- Closes the top of a two-door steel cabinet, 914 x 457 mm, and ties its two sides together.
- Datum: centre of the upper face; x across, y to the rear, z up. The sides end at z = -38.
- Sides: M4 screws from below at x = ±438, y = -163, 0, 163.
- Corner plates at both front corners: M4 in the front face 19 and 64 from the side, and in the side face 32 from the front, all at z = -19.
- Back panel: M4 in the rear face at x = -330, 0, 330, z = -19.
- Magnetic catch, 30 N, under the front: M4 from below at x = ±26, y = -206.5.
- A 6 mm lock rod rises at x = 47, y = -207.5 to 13 mm above z = -38, and may push forward with 50 N.
- No rated storage load. Damp garage.
- 30,000 a year.

With no rated load on it, the top can be thinner than a shelf: 0.8 mm DC01, blanked in one die, folded and powder coated. What it needs is faces to screw to, on the rims and underneath.

So it is a tray 38 deep whose rims turn in by 32 at the bottom. The end returns lie on the sides and take their screws, 19 in from the edge. The front return takes the catch and the lock rod. The farthest edges of those holes are 25 mm in from the front, which leaves 7 mm of sheet behind them. The long returns are 680 long and stop short of the end ones, so they do not meet in the corners.

Every screw place is a 6 mm hole for a weld nut, because 0.8 mm holds only one turn of M4. The rod's slot is 18 x 8, to allow for the door's position.

CAD program (CadQuery, mm):

```python
"""Top."""

import cadquery as cq

WIDTH = 914
DEPTH = 457
RIM = 38
HANDS = -1, 1
T_SKIN = 0.8
T_PLATE = 2
M4 = 4
NUT_HOLE = {M4: 6, 8: 10.5}                # centres the collar of a DIN 929 weld nut
POST_W = 38
POST_MID = POST_W / 2
RAIL_SCREWS = (-163, 0, 163)
TOP_RETURN = 32
TOP_RETURN_L = 680
LIP_SCREWS = (-330, 0, 330)
ARM_SCREW, SIDE_SCREW = 64, 32
DOOR_W = 410
DOOR_T = 17
DOOR_PROUD = 2.5
KNUCKLE_R = 3
HINGE_X = WIDTH / 2 - POST_W - KNUCKLE_R
LOCK_X = 44
CAM_Z = -20
ROD_D = 6
SHOULDER_L = 3
ROD_Z = CAM_Z - T_PLATE - SHOULDER_L / 2
CATCH_D = 15
CATCH_SCREW = 26
CATCH_Y = DOOR_T - DOOR_PROUD + CATCH_D / 2 - DEPTH / 2


def channel(length, span, h, t, rim=0):
    """A sheet along X with both edges folded down, and returns if it has a rim; the inside radius is t."""
    bends = "|X" if rim else "|X and >Z"
    floor = t if rim else 0
    low = (True, True, False)
    outer = (
        cq.Workplane("XY", origin=(0, 0, -h))
        .box(length, span, h, centered=low)
        .edges(bends).fillet(2 * t)
    )
    inner = (
        cq.Workplane("XY", origin=(0, 0, floor - h))
        .box(length, span - 2 * t, h - t - floor, centered=low)
        .edges(bends).fillet(t)
    )
    sheet = outer.cut(inner)
    if rim:
        mouth = cq.Workplane("XY", origin=(0, 0, -h)).box(length, span - 2 * rim, h / 2, centered=low)
        sheet = sheet.cut(mouth)
    return sheet


RAIL_POINTS = [(hand * (WIDTH / 2 - POST_MID), y) for hand in HANDS for y in RAIL_SCREWS]
INNER_POINTS = RAIL_POINTS + [(k * CATCH_SCREW, CATCH_Y) for k in (-1, 1)]
FRONT_POINTS = [(hand * (WIDTH / 2 - x), -RIM / 2) for hand in HANDS for x in (POST_MID, ARM_SCREW)]

# The tray: returns on the end rims, plain long rims
ends = channel(DEPTH - 4 * T_SKIN, WIDTH, RIM, T_SKIN, TOP_RETURN).rotate((0, 0, 0), (0, 0, 1), 90)
top = ends.union(channel(WIDTH - 4 * T_SKIN, DEPTH, RIM, T_SKIN))

# Returns along the middle of the long rims, with a relief at each end
relief = cq.Workplane("XY", origin=(0, 0, -RIM)).box(TOP_RETURN_L + 4 * T_SKIN, DEPTH, 6 * T_SKIN)
top = top.cut(relief).union(channel(TOP_RETURN_L, DEPTH, RIM, T_SKIN, TOP_RETURN))

# Slot for the lock rod
rod_slot = (
    cq.Workplane("XY", origin=(0, 0, -RIM))
    .center(HINGE_X - KNUCKLE_R - DOOR_W + LOCK_X, -DEPTH / 2 - DOOR_PROUD - ROD_Z)
    .slot2D(18, ROD_D + 2)
    .extrude(T_SKIN)
)

# Weld nut holes
front_holes = (
    cq.Workplane("XZ", origin=(0, -DEPTH / 2, 0))
    .pushPoints(FRONT_POINTS)
    .circle(NUT_HOLE[M4] / 2)
    .extrude(-T_SKIN)
)
lip_holes = (
    cq.Workplane("XZ", origin=(0, DEPTH / 2, 0))
    .pushPoints([(x, -RIM / 2) for x in LIP_SCREWS])
    .circle(NUT_HOLE[M4] / 2)
    .extrude(T_SKIN)
)
side_holes = (
    cq.Workplane("YZ")
    .center(SIDE_SCREW - DEPTH / 2, -RIM / 2)
    .circle(NUT_HOLE[M4] / 2)
    .extrude(WIDTH / 2, both=True)
)
inner_holes = (
    cq.Workplane("XY", origin=(0, 0, -RIM))
    .pushPoints(INNER_POINTS)
    .circle(NUT_HOLE[M4] / 2)
    .extrude(T_SKIN)
)

result = top.cut(rod_slot).cut(front_holes).cut(lip_holes).cut(side_holes).cut(inner_holes)
```
